Service panel for the front of a wheeled therapy cabinet, 200 a year. It closes an opening of 325 × 433 mm with 41.5 mm corner radii in a flat, upright wall, and its face must be flush with that wall.

Take the opening's centre as datum. Two horizontal steel rails, each 20 mm high, lie behind it with their front faces 6 mm below the wall's surface. The lower one is centred 192 mm below the datum and has two M4 threads, 8 mm deep, at 100 mm either side. The upper one is a plain box tube centred 158 mm above, with no threads.

Mains units are behind the panel, so it must be V-0 rated and must not open without a tool. Dealers should still have it off in a minute. Expect knocks from knees and daily wiping.

With the rails 6 mm back, a 6 mm sheet rests on both and comes flush. ABS V0 gives the flame rating, and milling from sheet needs no mould for 200 flat panels.

The panel is 322 × 430 mm with 40 mm corners, so a 1.5 mm gap runs all round. Four 5.5 mm holes take M4 screws, two into each rail, 100 mm either side of centre. Their 0.75 mm of play on each side lets the fitter even out the gap.

The upper screws need threads, which the box tube lacks. The frame's designer is therefore asked to make the upper rail a solid bar with the same two M4 threads, 8 mm deep, as the lower one. Until that is done, nothing holds the top edge, and the panel misses the need for a tool.

Magnets on the upper rail would spare two screws, but they miss the need for a tool. A hard push in the middle then tips the top edge out by a few millimetres, and fingers can pull the magnets off the rail. Once they let go, 10 N at the top edge, 407 mm above the lower screws, bends the sheet about 17 mm outward (E = 2,300 MPa), and a stronger pull opens the way to the mains units. Four short screws still come out within the minute.

CAD program (build123d, mm):

```python
"""Front panel."""

import math
from collections import namedtuple
from functools import cache
from build123d import *

PANEL_W, PANEL_H, PANEL_TOP, PANEL_T, PANEL_CORNER = 322, 430, 722, 6, 40
PANEL_FIX_Y = 100
PANEL_RAIL_Z = (315, 665)
PITCH = {2: 0.4, 3: 0.5, 4: 0.7, 5: 0.8, 6: 1, 8: 1.25, 10: 1.5, 12: 1.75}
CLEARANCE = {3: 3.4, 4: 4.5, 5: 5.5, 6: 6.6, 8: 9}
DRILL_POINT = 118
FLIP = Rot(180, 0, 0)
PANEL_Z = PANEL_TOP - PANEL_H / 2


def revolved(points, axis=Axis.Z, mode=Mode.ADD):
    """Revolves a half section through (diameter, place along the axis); a third number chamfers that corner."""
    flat, corners = [Vector(p[0] / 2, p[1]) for p in points], []
    for k, (point, at) in enumerate(zip(points, flat)):
        corners += [at + (flat[(k + way) % len(flat)] - at).normalized() * point[2] for way in (-1, 1)] if len(point) > 2 else [at]
    with BuildSketch(Plane.XZ) as section:
        with BuildLine():
            Polyline([(c.X, c.Y) if axis == Axis.Z else (c.Y, c.X) for c in corners], close=True)
        make_face()
    return revolve(section.sketch, axis, mode=mode)


Holes = namedtuple("Holes", "places kind d depth through head sink", defaults=(True, None, 0))


def drill(*sets):
    for h in sets:
        core = h.d - PITCH[h.d] if h.kind == "tap" else h.d - 0.2 if h.kind == "ream" else h.d
        floor = h.depth + (2 * PITCH[h.d] if h.kind == "tap" else 1 if h.kind == "ream" else 0)
        point = 0 if h.kind == "flat" else core / 2 / math.tan(math.radians(DRILL_POINT / 2))
        mouth = [(h.head[0], 0.2), (h.head[0], -h.head[1]), (h.d, -h.head[1])] if h.head else [(h.sink + 2, 1), (h.d, (h.d - h.sink) / 2)] if h.sink else [(h.d, 0.2)]
        end = [(0, -h.depth)] if h.through else [(core, -h.depth), (core, -floor)] * (core < h.d) + [(0, -floor - point)]
        with BuildPart() as tool:
            revolved([(0, 0.2), *mouth, (h.d, -h.depth), *end])
        with Locations(*h.places):
            add(tool.part, mode=Mode.SUBTRACT)


def at_points(points, z, down=False):
    return [Pos(x, y, z) * (FLIP if down else Pos()) for x, y in points]


def rounded(size, corner, at=(0, 0)):
    with BuildSketch() as outline:
        with Locations(at):
            RectangleRounded(*size, corner)
    return outline.sketch


def front_panel_holes():
    """For two M4 screws into each rail, with play to even out the gap."""
    points = [(y, z - PANEL_Z) for z in PANEL_RAIL_Z for y in (-PANEL_FIX_Y, PANEL_FIX_Y)]
    return [Holes(at_points(points, 0, down=True), "drill", CLEARANCE[5], PANEL_T)]


@cache
def make_front_panel():
    with BuildPart() as panel:
        extrude(rounded((PANEL_W, PANEL_H), PANEL_CORNER), PANEL_T)
        drill(*front_panel_holes())
    return panel.part


result = make_front_panel()
```
